A framed cupboard door, 1,000 high and 22 thick, hangs by this upright. The door weighs 45 N, and its top hinge is pulled with about 20 N. Measure from the lower end, the outer edge and the front face.

- Two rails meet it at 80 from the outer edge, one at each end. Their tenons are 8 thick and 46 wide with rounded edges, reach 44 in, and centre 45 from the door's ends and 11 from the front face. Outside each is a haunch 11.8 long. A 5.9 hole crosses each tenon 18 from the shoulder.
- A loose panel 7.7 thick, also centred 11 from the front face, enters 8 mm and needs 4 more to swell.
- Two butt hinges, 75 x 40 x 1.5 with 6.5 knuckles, centre at 130 and 870. Their pins lie 3.25 in front and 1.25 outside the outer edge. Screws are 3.5 x 20, 11.8 from the pin.

Make 120 a year.

Planed pine, 1,000 x 80 x 22, with upright grain keeps its length, so the door does not grow in height.

One groove, 8.2 wide and 12 deep, runs the whole inner edge. It holds the panel with its 4 mm of room, and its open ends take the rails' haunches. The mortises lie in line with it, 46.2 long and 46 deep, which leaves 2 mm past the tenon's tip and 34 of solid wood behind. Their round ends are what the cutter leaves, and the tenons match.

A 5.9 hole through each joint, in line with the tenon's, takes a 6 mm dowel driven tight.

On the outer edge, the hinge leaves lie in recesses 2 deep, open at the front: half the 6.5 knuckle less the 1.25 offset. They start 92 mm from the door's ends, about 24 clear of the mortises. Each has three 2.4 mm pilots. The router cuts grooves, mortises and recesses with the stile on edge.

The model, in CadQuery:

```python
"""Upper hinge stile."""

import cadquery as cq

HEIGHT = 1990
DIVIDER_Z = 845
FIT = 0.2
FRAME = 22
TOP_RAIL = 140
TENON = 8
MORTISE_DEEP = 46
GAP = 2.5
DOOR_STILE, DOOR_RAIL = 80, 80
GROOVE = 12
DOOR_TENON_W = 46  # a haunch fills the groove beyond
PEG_HOLE = 5.9
PEG_IN = 18
HINGE_L = 75
HINGE_W = 40
KNUCKLE = 6.5
HINGE_HOLES = [(11.8, y) for y in (-28, 0, 28)]  # from the pin, along the pin
HINGE_IN = 130  # from the door's ends
RECESS_PLAY, RECESS_R = 0.3, 1.6
HINGE_PILOT = 2.4
PILOT_DEEP = 19
SLOT = TENON + FIT
RECESS = (KNUCKLE - GAP) / 2
RECESS_L, RECESS_W = HINGE_L + 2 * RECESS_PLAY, (HINGE_W - KNUCKLE) / 2 + RECESS_PLAY
PIN_Y = -KNUCKLE / 2
DOOR_HEIGHT = HEIGHT - TOP_RAIL - DIVIDER_Z - 2 * GAP


def hinge_heights(height):
    return HINGE_IN, height - HINGE_IN


def door_mortises(height):
    middle = DOOR_RAIL - GROOVE - DOOR_TENON_W / 2
    return middle, height - middle


def hinge_seat():
    """The room for one leaf and its pilot holes, in an edge at y = 0 that has the wood toward +y."""
    recess = (
        cq.Workplane("XZ")
        .center(0, FRAME)
        .rect(RECESS_L, 2 * RECESS_W)
        .extrude(-RECESS)
        .edges("|Y")
        .fillet(RECESS_R)
    )
    pilots = (
        cq.Workplane("XZ")
        .pushPoints([(along, FRAME - out - PIN_Y) for out, along in HINGE_HOLES])
        .circle(HINGE_PILOT / 2)
        .extrude(-RECESS - PILOT_DEEP - 1)
    )
    return recess.union(pilots)


def door_stile(height):
    """Its outer edge lies on y = 0, its lower end on x = 0 and its back on z = 0; the front face is up, at z = FRAME."""
    inner_edge = cq.Workplane("XZ", origin=(0, DOOR_STILE, 0))
    groove = inner_edge.center(height / 2, FRAME / 2).rect(height, SLOT).extrude(GROOVE)
    mortises = (
        inner_edge.pushPoints([(middle, FRAME / 2) for middle in door_mortises(height)])
        .slot2D(DOOR_TENON_W + FIT, SLOT)
        .extrude(MORTISE_DEEP)
    )
    pegs = (
        cq.Workplane("XY")
        .pushPoints([(middle, DOOR_STILE - PEG_IN) for middle in door_mortises(height)])
        .circle(PEG_HOLE / 2)
        .extrude(FRAME)
    )
    return (
        cq.Workplane("XY")
        .box(height, DOOR_STILE, FRAME, centered=False)
        .cut(groove)
        .cut(mortises)
        .cut(pegs)
    )


stile = door_stile(DOOR_HEIGHT)
for z in hinge_heights(DOOR_HEIGHT):
    stile = stile.cut(hinge_seat().translate((z, 0, 0)))

result = stile
```
